- One of two uprights of the guard at the rear of a robot. The guard protects aerials and cables, and crews haul on it.
- Datum: top of the steel foot plate, on the post's axis; z up. The plate has a 9 mm drain hole there.
- The other post stands 480 mm away.
- A level bar, 20 mm square, joins the inner face at z 384.
- A hoop's leg, 20 mm square, joins the same face at z 416 and rises inward at 45°. The hoop's top bar is at z 516.
- Design load: 800 N fore and aft at the middle of the hoop's top, half of it on each post.
- Rain, mud, stones.
- 60 a year.

Each post takes 400 N at 516 mm, so its foot bends with 206 N m. The bars that join it are 20 mm square, and a post of the same width gives them a flat face to weld to.

A 20 mm tube with a 2 mm wall has a section modulus of about 756 mm³, which puts 273 MPa at the foot. Mild steel would yield at 235 MPa. S355 holds with a margin of 1.3 and keeps the slim section.

The post is sawn square to 464 mm, so the hoop's leg, whose slanted end reaches about z 430, lands wholly on its face. Each post gets a bought push-in plastic cap for 20 mm square tube with a 2 mm wall, fitted after painting. An open top would have a mouth 16 mm wide, so mud and stones could fall in and block the 9 mm hole in the foot plate. Rain would then stand in the tube and rust it at the foot, where it bends most. The hole in the foot plate still drains and airs the tube, which needs no vent of its own.

The model, in OpenSCAD:

```openscad
// Guard post.

$fn = 96;

TUBE_WALL = 2;
FENDER_Z = 410;
GUARD_TUBE = 20;
GUARD_FOOT = [50, 72, 6];
GUARD_POST_Z = 880;

module square_tube(size, wall) {
    difference() {
        offset(r = wall) offset(delta = -wall) square(size, center = true);
        square(size - 2 * wall, center = true);
    }
}

length = GUARD_POST_Z - FENDER_Z - GUARD_FOOT[2];  // a bought push-in cap closes the top after painting

linear_extrude(height = length) square_tube(GUARD_TUBE, TUBE_WALL);
```
